- What it does: holds the motor that turns a desktop robot arm, and passes its torque to the base plate below.
- Datum: the motor's output axis, x toward the motor's tail.
- Motor: its rear flange lies flat on the part, with M2.5 nuts at (14, ±15) and (35.8, ±8.5). A raised cover, 23.6 mm wide from x −12 to 32, stands 3.25 mm proud of the flange.
- Base plate: M3 screws on a 53 mm square round the axis. It is open below the motor, so screw heads may hang there.
- Torque: 2.5 N m at stall. The arm's weight goes elsewhere.
- Room: 90 × 70 mm.
- Dry, indoors; 200 a year.

Only torque passes through this piece, so a flat plate is enough: 3 mm ABS, routed and drilled. Don't laser-cut it: ABS melts at the edges and gives off poisonous fumes, hydrogen cyanide among them.

About the middle of the motor's four screws, the stall torque puts 2500 × 18.5 / 1070 = 43 N on the worst one. On 2.5 × 3 mm of hole wall that is about 6 MPa. The four base screws, 37.5 mm from the axis, take 17 N each.

The raised cover needs a window, or the flange wouldn't lie flat. It is 44.6 × 24.2 mm, which leaves 0.3 mm all round. The cover ends up 0.25 mm below the plate, where the base is open. The narrowest web, between the window and the front flange holes, is 1.45 mm; washers under the screw heads spread the clamping there.

The outline is 76 × 64 mm, shifted 6 mm toward the tail, so that it surrounds the rear screws.

The part in FreeCAD (millimetres):

```python
"""Yaw mount. In the yaw servo's frame."""

import FreeCAD as App
import Part
from FreeCAD import Vector

THIN = 3
CLEAR = {2: 2.4, 2.5: 2.9, 3: 3.4}  # clearance holes by thread
CORNER = 2
MOUNT_SIZE, MOUNT_SHIFT, MOUNT_SQUARE = (64, 76), 6, 53  # yaw servo mount


class MEDIUM:  # MX-28 case and horn pattern
    nose = 12
    raised, raised_tail = 11.8, 32
    side = 15
    rows = (-3, 14)
    end, end_row = 8.5, 35.8


FLANGE_SCREW = 2.5
SIDE_PLAY = 0.3


def corners(x, y):
    return [(i * x / 2, j * y / 2) for i in (-1, 1) for j in (-1, 1)]


def both_sides(points):
    return [(x, side * y) for x, y in points for side in (-1, 1)]


def rounded_plate(x, length, width, radius):
    """A plate centred on (x, 0), with its upright edges rounded."""
    box = Part.makeBox(length, width, THIN, Vector(x - length / 2, -width / 2, 0))
    upright = [e for e in box.Edges if e.BoundBox.ZLength > THIN / 2]
    return box.makeFillet(radius, upright)


def holes(points, d):
    return [Part.makeCylinder(d / 2, THIN, Vector(x, y, 0)) for x, y in points]


def fixing(servo):
    """The flange holes that the servo is held by."""
    return both_sides([(servo.rows[1], servo.side), (servo.end_row, servo.end)])


MOUNT_AT = corners(MOUNT_SQUARE, MOUNT_SQUARE)

mount = rounded_plate(MOUNT_SHIFT, MOUNT_SIZE[1], MOUNT_SIZE[0], 2 * CORNER)
window = rounded_plate(
    (MEDIUM.raised_tail - MEDIUM.nose) / 2,
    MEDIUM.raised_tail + MEDIUM.nose + 2 * SIDE_PLAY,
    2 * (MEDIUM.raised + SIDE_PLAY),
    CORNER,
)
mount = mount.cut([window] + holes(fixing(MEDIUM), CLEAR[FLANGE_SCREW]) + holes(MOUNT_AT, CLEAR[3]))

result = mount
Part.show(result)
```
